In the outer wall of a crawler's side beam is a round window, 68 mm in diameter, through which the depot sets the track tension. It needs a cover against stones and coarse mud. It need not be watertight, as the beam is open below.

Measured from the window's centre, the wall has two M6 threads on a horizontal line, 43 mm to either side. The wall is flat up to 49 mm above the centre and then curves away inward with a 16 mm radius.

There is no load but knocks. The cover comes off every few weeks with an ordinary spanner, and is easily lost or bent, so a spare should cost next to nothing. 500 a year.

Cheap to replace means a plain disc: 3 mm mild steel, cut by laser in one go with its holes, and painted. There is no bend and no right way round.

The holes are 6.6 mm for the M6 screws, 86 apart. A diameter of 104 leaves 5.7 mm of metal outside them and covers the wall for 18 mm all round the window.

At the very top the disc reaches 3 mm past the flat of the wall. The gap there is only about 0.3 mm, which doesn't matter for a cover that need not seal.

CAD program (build123d, mm):

```python
"""Access cover."""

from build123d import *

CLEAR = {6: 6.6, 8: 9, 10: 11, 12: 13}  # clearance holes by thread
ACCESS_COVER_D, ACCESS_SCREW_SPAN, COVER_T = 104, 86, 3


def disc(d, z0, z1, mode=Mode.ADD):
    """A round step or bore on the axis, from z0 to z1."""
    with Locations((0, 0, (z0 + z1) / 2)):
        Cylinder(d / 2, abs(z1 - z0), mode=mode)


with BuildPart() as cover:
    disc(ACCESS_COVER_D, 0, COVER_T)
    with GridLocations(ACCESS_SCREW_SPAN, 0, 2, 1):
        Hole(CLEAR[6] / 2)

result = cover.part
```
